Make the insulating, vacuum-tight body of a 24 kV interrupter. Its ends lie at z = 0 and z = 136 mm, where thin metal edges 63 to 65 mm across are brazed on over filler rings of 61 mm bore and 68 mm outside diameter. Inside hangs a metal shield 57 mm across, which narrows through a 45° taper to a neck of 48 mm. The shield must be carried at a fixed height: a ring 58 mm across pulls upward against a flat face at z = 34 mm and is brazed to it over a foil, and the taper rests above it. The outside, in insulating gas, needs at least 120 mm of surface between the ends and must fit in an 80 mm space. Brazing is at 810 °C, the impulse voltage 125 kV, and the yearly number 30,000.

Alumina insulates, holds vacuum for decades and stands the brazing heat; its surface can be metallised for the joints. I press it isostatically, turn it green, fire it and glaze the outside.

The bore is 60 mm, which clears the 57 mm shield by 1.5 mm all round and still passes the 58 mm ring. With 70 mm outside, the wall is 5 mm. After 1 mm outer and 0.5 mm inner chamfers, the end faces keep a flat land from 61 to 68 mm, just what the filler rings cover.

A ledge of 51 mm bore carries the shield. Its underside at 34 mm is flat for the ring and, like the ends, metallised for the braze. Above a 3 mm land it slopes back to the bore at 45°, matching the taper. The ledge's roots have 0.8 mm radii and its edges 0.5 mm, since fired ceramic cracks from sharp corners. Firing scatters sizes by about 1%, so only the ends and the ledge's underside are ground.

The model, in build123d:

```python
"""Envelope."""

from math import radians, tan
from build123d import *

ENVELOPE_D, ENVELOPE_L, ENVELOPE_CHAMFER = 70, 136, 1
ENVELOPE_BORE, BORE_CHAMFER = 60, 0.5
LEDGE_BORE, LEDGE_AT, LEDGE_LAND, LEDGE_ANGLE = 51, 34, 3, 45  # carries the main shield
LEDGE_ROOT_R, LEDGE_EDGE_R = 0.8, 0.5


def corners(sketch, *points):
    """The sketch's vertices at these points."""
    return [sketch.vertices().sort_by_distance(p)[0] for p in points]


outer, bore, ledge = ENVELOPE_D / 2, ENVELOPE_BORE / 2, LEDGE_BORE / 2
bevel_top = LEDGE_AT + LEDGE_LAND + (bore - ledge) * tan(radians(LEDGE_ANGLE))
roots = [(bore, bevel_top), (bore, LEDGE_AT)]
nose = [(ledge, LEDGE_AT + LEDGE_LAND), (ledge, LEDGE_AT)]
outside, inside = [(outer, 0), (outer, ENVELOPE_L)], [(bore, ENVELOPE_L), (bore, 0)]
with BuildPart() as envelope:
    with BuildSketch(Plane.XZ) as wall:
        Polygon(*outside, inside[0], roots[0], *nose, roots[1], inside[1], align=None)
        chamfer(corners(wall, *outside), ENVELOPE_CHAMFER)
        chamfer(corners(wall, *inside), BORE_CHAMFER)
        fillet(corners(wall, *roots), LEDGE_ROOT_R)
        fillet(corners(wall, *nose), LEDGE_EDGE_R)
    revolve()

result = envelope.part
```
